Please design the bridge at the top of a wheel fork, for a steered dolly under a camera crane. It joins two fork legs to the kingpin and turns with it.

Heights are from the floor. The tyre's top is at 400 mm. A collar 80 mm in diameter presses down on the bridge at 445 mm. The kingpin is 25 mm in diameter with two flats 21 mm apart, parallel to the wheel's axle; this part of it ends at 436 mm. Below that is an M20 thread for a nut 18 mm high. The steel legs are 8 mm thick and 80 mm wide at the top, with outer faces 160 mm apart, and are cut to meet your part.

One wheel can carry 2 kN, with 1 kN sideways at the floor when it skids. The dolly is used on dry sets and paving. We need 80 a year.

This is a flat bridge in bending with a hole that must pass steering torque. A laser-cut S235 plate does both and welds straight to the steel legs.

It measures 84 × 160 × 12 mm. The width matches the legs' outer faces; the 84 mm leaves 2 mm beyond each edge of a leg for the weld.

With its top at 445 mm, a 12 mm plate ends at 433 mm, which is 3 mm below the kingpin's shoulder. The nut therefore clamps the plate and not the shoulder, and still clears the tyre by 15 mm.

The skid puts 1 + 440 / 152 = 3.9 kN on one leg. At the collar's edge, 36 mm away, that is 140 N m, or 140,000 / 2,016 = 70 MPa. S235 yields at 235 MPa, which leaves room for the bending that the legs pass on.

The hole has two flats with 0.2 mm of play, so the steering torque goes through the shape and not through the nut's friction.

The model, in CadQuery:

```python
"""Fork crown. Its underside is z = 0, 433 mm above the floor; the wheel's axle lies along Y."""

import cadquery as cq

KINGPIN_D = 25
KINGPIN_FLATS = 21
CROWN_T = 12
CROWN_L = 84
FORK_W = 160


def double_d(play):
    """Hole for the kingpin's flats."""
    flats = cq.Workplane("XY").rect(KINGPIN_FLATS + play, 2 * KINGPIN_D).extrude(CROWN_T)
    return cq.Workplane("XY").circle((KINGPIN_D + play) / 2).extrude(CROWN_T).intersect(flats)


result = (
    cq.Workplane("XY")
    .rect(CROWN_L, FORK_W)
    .extrude(CROWN_T)
    .edges("|Z")
    .fillet(2)
    .cut(double_d(0.2))
)
```
